- Keeps cables in a slotted guide disc at the rear of a robot's forearm, where they twist by up to 300° either way.
- Guide disc: plastic, Ø140 x 8. Five Ø14 cable holes lie on radius 38, the first at 0°, and each opens to the rim through a 9 mm slot.
- Disc and holder share two M5 screws at radius 62, at 90° and 270°, into the gear cover behind.
- Cables need a free passage out to radius 45.
- A cap encloses the place, with about Ø148 inside.
- Load: cables creeping outward, a few newtons.
- Dry, some dust. 1,500 a year.

The slots that let the cables in would also let them out. A flat ring across the slots closes them.

It is 3 mm S235, laser cut, tumbled so that no edge can cut a cable, and zinc plated. The load is so small that stiffness under the screw heads is the only demand.

The Ø94 opening leaves 2 mm beyond the cable holes. The ring then covers each slot from radius 47 outward, by 9 mm at the narrowest place. The outline swells to two rounded ears for the Ø5.5 screw holes. They end at about radius 73, just inside the cap.

The part in CadQuery (millimetres):

```python
"""Guide holder."""

import cadquery as cq

CLEAR = {3: 3.4, 4: 4.5, 5: 5.5, 6: 6.6, 8: 9, 10: 11, 12: 13.5, 16: 17.5, 20: 22}
SHEET = 3

corners = [(0, -75), (56, -34), (56, 34), (0, 75), (-56, 34), (-56, -34)]
thick = SHEET

result = (
    cq.Workplane("XY")
    .polyline(corners)
    .close()
    .extrude(thick)
    .edges("|Z and (>X or <X)")
    .fillet(40)
    .edges("|Z and (>Y or <Y)")
    .fillet(10)
    .faces(">Z")
    .workplane(origin=(0, 0, 0))
    .hole(94)
    .faces(">Z")
    .workplane(origin=(0, 0, 0))
    .polarArray(124 / 2, 90, 360, 2)
    .hole(CLEAR[5])
)
```
